A memory card, 22 mm wide, lies parallel to a circuit board with a 2.5 mm gap between them. It is held only at its two ends. Parts on its upper side are pressed down with about 5 N in total, spread from 15.5 to 76 mm behind its contact edge, along its centreline. Design the piece that fills the gap: it must push back about as hard, so that the card stays flat, and lead about 3 W from the card into the board.

The socket ends 4.6 mm behind the contact edge, and a standoff begins at 77.8 mm. The card's underside is bare of chips. Temperatures reach about 80 °C. The user lays the piece on the board by hand before fitting the card, and may lift it off again. We need 20,000 a year.

To balance 5 N over a long strip without a hard spot, the piece has to be very soft. I take filled silicone sheet of 40 kPa and 6 W/mK, with one tacky side that holds it on the board and still peels off.

A length of 60 mm matches the stretch that is pressed from above. With 12 mm width and 3 mm free thickness, the 2.5 mm gap squeezes it by 17%, and it pushes back with 0.04 x 0.167 x 720 = 4.8 N.

The heat path is short enough: 0.0025 / (6 x 0.00072) = 0.58 K/W, or under 2 K at 3 W. The pad is cut from sheet with a steel-rule die, and 1 mm corner radii suit the bent rule.

The model, in FreeCAD:

```python
"""Lower thermal pad."""

import FreeCAD as App
import Part
from FreeCAD import Vector

pad_w, pad_r = 12, 1
lower_pad_l = 60
lower_pad_t = 3
pad_l = lower_pad_l
pad_t = lower_pad_t

pad = Part.makeBox(pad_l, pad_w, pad_t, Vector(-pad_l / 2, -pad_w / 2, 0))
vertical_edges = [
    e for e in pad.Edges
    if abs(e.Vertexes[0].Z - e.Vertexes[1].Z) > pad_t / 2
]
result = pad.makeFillet(pad_r, vertical_edges)

Part.show(result)
```
